We need the lower bar of a vacuum lifter's frame. It joins two uprights and carries two suction pads. Measure from mid-length, the rear face and the bar's axis.

- Uprights: 50 mm deep, inner faces at ±322.5 mm.
- Pad guides at ±265 mm: 27.8 mm across, entering 36 mm from the rear. A spring in each pushes on a surface 46 mm from the rear face.
- A vertical shoulder screw crosses each guide 13 mm from the rear face. Shank 8 mm, head seat 25 mm above the axis, M6 thread 42.6 to 51 mm below that seat. The bar must hold this thread.
- Front: two M6 hose-clip screws at ±25 mm, 8 mm above the axis.
- A pump plate joins the rear face; two tank rails and, at ±270 mm, two handle stand-offs join the underside.

Each pad brings 745 N down at its lips, 50 mm behind the rear face; pump and tank bring about 100 N at the middle. Indoors, 60 a year.

The bar has to be hollow, because the guides and springs work inside it. Square tube of 50 x 50 x 4 mm in S355 sits flush with the uprights and puts its front wall's inner face exactly 46 mm from the rear, where the springs need it.

Strength doesn't set the wall. Each pad sits 57.5 mm from an upright, so 745 N gives 43 N m, and the central 100 N adds 16 N m. On 9.8 cm³ that is 6 MPa. The pads' loads hang 75 mm behind the axis, so they also twist each end with 56 N m, which adds 3 MPa of shear. S355 yields at 355 MPa. The shoulder screws do set it: 4 mm in the bottom wall gives M6 four turns of thread.

The tube is sawn square to 645 mm and drilled in a jig. The rear wall gets two 28 mm holes for the guides. The top wall has 8.2 mm holes for the screws, and these and the threads below are cut after welding, in line with the welded guides. Two countersunk 9 mm seats in the front take rivet nuts, since nobody can reach inside to hold a nut.

CAD program (build123d, mm):

```python
"""Crossmember. x runs along the bar from mid-length, y up and z to the front, both from the bar's axis; the rear face is at z = -25."""

from build123d import *

PAD_PITCH = 530
PAD_X = PAD_PITCH / 2
RIVET_HOLE, RIVET_SINK = 9, 12  # for countersunk blind rivet nuts M6
TUBE, TUBE_R = 50, 6
TUBE_WALL = 4  # stock 50 x 50 x 4, laid with its seam in the front wall
BACK = 50  # the rear face; depths here count from the pads' lips
MID = BACK + TUBE / 2
UPRIGHT_X = 360
UPRIGHT_W = 75
CROSS_HALF = UPRIGHT_X - UPRIGHT_W / 2
CROSS_CLIP_X, CROSS_CLIP_UP = 25, 8
SLEEVE_HOLE = 28
CROSS_PIN_HOLE = 8.2
CROSS_PIN_DEPTH = 63
UP = (Align.CENTER, Align.CENTER, Align.MIN)
CUT = Mode.SUBTRACT
SIDES = (-1, 1)


def peg(d, start, end, mode=Mode.ADD):
    """A cylinder from point to point."""
    way = Vector(end) - Vector(start)
    with Locations(Plane(start, z_dir=way)):
        Cylinder(d / 2, way.length, align=UP, mode=mode)


def tube_section(plane, width, height, wall, radius):
    with BuildSketch(plane) as section:
        RectangleRounded(width, height, radius)
        RectangleRounded(width - 2 * wall, height - 2 * wall, radius - wall, mode=CUT)
    return section.sketch


def drill(holes):
    """Holes given as (mouth, direction, diameter, depth, tapped)."""
    for mouth, way, d, depth, _ in holes:
        peg(d, mouth, Vector(mouth) + Vector(way) * depth, CUT)


def sink(seats):
    """Countersunk holes for rivet nuts."""
    drill(seats)
    for mouth, way, d, *_ in seats:
        with Locations(Plane(mouth, z_dir=way)):
            Cone(RIVET_SINK / 2, d / 2, (RIVET_SINK - d) / 2, align=UP, mode=CUT)


def face_hole(x, y, d, wall):
    return (x, y, TUBE / 2), (0, 0, -1), d, wall + 1, False


def back_hole(x, d):
    return (x, 0, -TUBE / 2), (0, 0, 1), d, TUBE_WALL + 1, False


def cross_holes(x):
    """A pad's cross pin passes the top wall and the sleeve, and screws into the bottom wall."""
    mouth = (x, TUBE / 2, CROSS_PIN_DEPTH - MID)
    return [(mouth, (0, -1, 0), CROSS_PIN_HOLE, TUBE_WALL + 1, False), (mouth, (0, -1, 0), 6, TUBE, True)]


SLEEVE_HOLES = [back_hole(side * PAD_X, SLEEVE_HOLE) for side in SIDES]
CROSS_HOLES = [hole for side in SIDES for hole in cross_holes(side * PAD_X)]
CROSSMEMBER_SEATS = [face_hole(side * CROSS_CLIP_X, CROSS_CLIP_UP, RIVET_HOLE, TUBE_WALL) for side in SIDES]


def square_tube(start, end, holes, size=TUBE, wall=TUBE_WALL, radius=TUBE_R):
    with BuildPart() as tube:
        extrude(tube_section(Plane.YZ.offset(start), size, size, wall, radius), amount=end - start)
        drill(holes)
    return tube.part


with BuildPart() as tube:
    add(square_tube(-CROSS_HALF, CROSS_HALF, SLEEVE_HOLES + CROSS_HOLES))
    sink(CROSSMEMBER_SEATS)

result = tube.part
```
